Below a granulator's rotor, whose knives sweep a radius of 200.1 mm, this piece keeps scrap in the chamber until it is cut to flake under 30 mm; it is removed for cleaning and 25 are needed a year. From the rotor's axis, knife beds begin 207 mm to front and rear with their undersides 60.5 mm down, and the piece is held up against the front one by two M16 bolts 237 mm forward and 228 mm to each side, while at the rear it hangs on two 12 mm pins 237 mm back and 300 mm to each side, 1 mm clear of the bed. Ribs with an inner radius of 212.35 mm carry it from outside, the end walls are 768 mm apart, liners of 203.5 mm radius reach in 19 mm from each wall, and the cutting force of 3.7 kN may drag on it.

Holes of 25 mm leave some margin to the limit, though a long strip can still slip through endwise. Set 36 mm apart in staggered rows, 292 of them open about 40% of the curved face and leave webs of at least 10 mm.

The plate is 6.35 mm S355, rolled to an inside radius of 206 mm. That leaves 6 mm to the knives and lets the back rest on the ribs. At 752 mm long, its ends lap both liners by 11 mm, which leaves scrap only a 2.5 mm gap to slip round them along the curve. In the corners under the beds, where the liners curve away, this opens to about 11 mm, and 8 mm remain between the piece and each wall. A narrow strip up to 8 mm thick can get out there, but the holes would pass that endwise too.

Each long edge is bent out to a flat flange. The front one is gripped against the bed; the rear one lies 1 mm lower, so it isn't pinched. The holes are 2 mm wider than the pins or the usual bolt clearance, because the piece lies loose and must lift off easily.

The perforation is cut while the plate is flat, then the middle is rolled, and only then are the flanges bent on a press brake, as they would catch on the rolls. The flange holes are drilled last, as forming would shift them.

The part in FreeCAD (millimetres):

```python
"""Screen."""

import math
import FreeCAD as App
import Part
from FreeCAD import Vector

T6 = 6.35
KNIFE_T = 20
BED_T = 50.5
SEAT = -KNIFE_T / 2
BED_LOW = SEAT - BED_T
DOWEL = 12
SCREEN_R, SCREEN_ARC, SCREEN_BEND, SCREEN_U, SCREEN_L = 206, 66, 10, 258, 752
SIEVE_D, SIEVE_PITCH, SIEVE_ROW, SIEVE_ROWS, SIEVE_COUNT = 25, 36, 8.5, 7, 20  # rows are SIEVE_ROW degrees apart
CRADLE_U = 237
SCREEN_GAP = 1  # the rear flange lies so far below its bed, so that it isn't pinched
CRADLE_BOLT_X = (-228, 228)
SCREEN_PIN_X = (-300, 300)
SCREEN_PIN = (DOWEL, 24)
SCREEN_PLAY = 2
CLEAR = {6: 6.6, 8: 9, 10: 11, 12: 13.5, 16: 17.5, 20: 22}


def arc_end(r):
    """The rear end of the screen's arc of radius r."""
    a = math.radians(SCREEN_ARC)
    return r * math.sin(a), -r * math.cos(a)


def knee(r, v):
    """Where the tangent from the end of the arc of radius r meets the height v."""
    u, w = arc_end(r)
    return u + (v - w) / math.tan(math.radians(SCREEN_ARC)), v


SCREEN_END, OUTER_END = arc_end(SCREEN_R), arc_end(SCREEN_R + T6)
FRONT_KNEE, REAR_KNEE = [knee(SCREEN_R, v) for v in (BED_LOW, BED_LOW - SCREEN_GAP)]
FRONT_OUTER, REAR_OUTER = [knee(SCREEN_R + T6, v - T6) for v in (BED_LOW, BED_LOW - SCREEN_GAP)]
SCREEN_HOLES = [(x, CRADLE_U, REAR_KNEE[1], SCREEN_PIN[0] + SCREEN_PLAY) for x in SCREEN_PIN_X] + [(x, -CRADLE_U, BED_LOW, CLEAR[16] + SCREEN_PLAY) for x in CRADLE_BOLT_X]

# bent sheet, first with sharp knees
x0 = -SCREEN_L / 2
inner_front = Vector(x0, -SCREEN_END[0], SCREEN_END[1])
inner_rear = Vector(x0, *SCREEN_END)
outer_front = Vector(x0, -OUTER_END[0], OUTER_END[1])
outer_rear = Vector(x0, *OUTER_END)
profile = Part.Wire([
    Part.Arc(inner_front, Vector(x0, 0, -SCREEN_R), inner_rear).toShape(),
    Part.makePolygon([
        inner_rear,
        Vector(x0, *REAR_KNEE),
        Vector(x0, SCREEN_U, REAR_KNEE[1]),
        Vector(x0, SCREEN_U, REAR_OUTER[1]),
        Vector(x0, *REAR_OUTER),
        outer_rear,
    ]),
    Part.Arc(outer_rear, Vector(x0, 0, -SCREEN_R - T6), outer_front).toShape(),
    Part.makePolygon([
        outer_front,
        Vector(x0, -FRONT_OUTER[0], FRONT_OUTER[1]),
        Vector(x0, -SCREEN_U, FRONT_OUTER[1]),
        Vector(x0, -SCREEN_U, BED_LOW),
        Vector(x0, -FRONT_KNEE[0], FRONT_KNEE[1]),
        inner_front,
    ]),
])
screen = Part.Face(profile).extrude(Vector(SCREEN_L, 0, 0))
for u, v, r in [
    (-FRONT_KNEE[0], FRONT_KNEE[1], SCREEN_BEND + T6),
    (REAR_KNEE[0], REAR_KNEE[1], SCREEN_BEND + T6),
    (-FRONT_OUTER[0], FRONT_OUTER[1], SCREEN_BEND),
    (REAR_OUTER[0], REAR_OUTER[1], SCREEN_BEND),
]:
    corner = Vector(0, u, v)
    edge = min(screen.Edges, key=lambda e: e.CenterOfMass.distanceToPoint(corner))
    screen = screen.makeFillet(r, [edge])

# sieve holes, row by row
for row in range(-SIEVE_ROWS, SIEVE_ROWS + 1):
    count = SIEVE_COUNT - row % 2
    punches = []
    for i in range(count):
        x = (i - (count - 1) / 2) * SIEVE_PITCH
        punch = Part.makeCylinder(SIEVE_D / 2, 3 * T6, Vector(x, 0, -SCREEN_R - 1.5 * T6))
        punch.rotate(Vector(0, 0, 0), Vector(1, 0, 0), row * SIEVE_ROW)
        punches.append(punch)
    screen = screen.cut(punches)

# pin and bolt holes in the flanges
for x, u, v, d in SCREEN_HOLES:
    screen = screen.cut(Part.makeCylinder(d / 2, 4 * T6, Vector(x, u, v - 2 * T6)))

result = screen
Part.show(result)
```
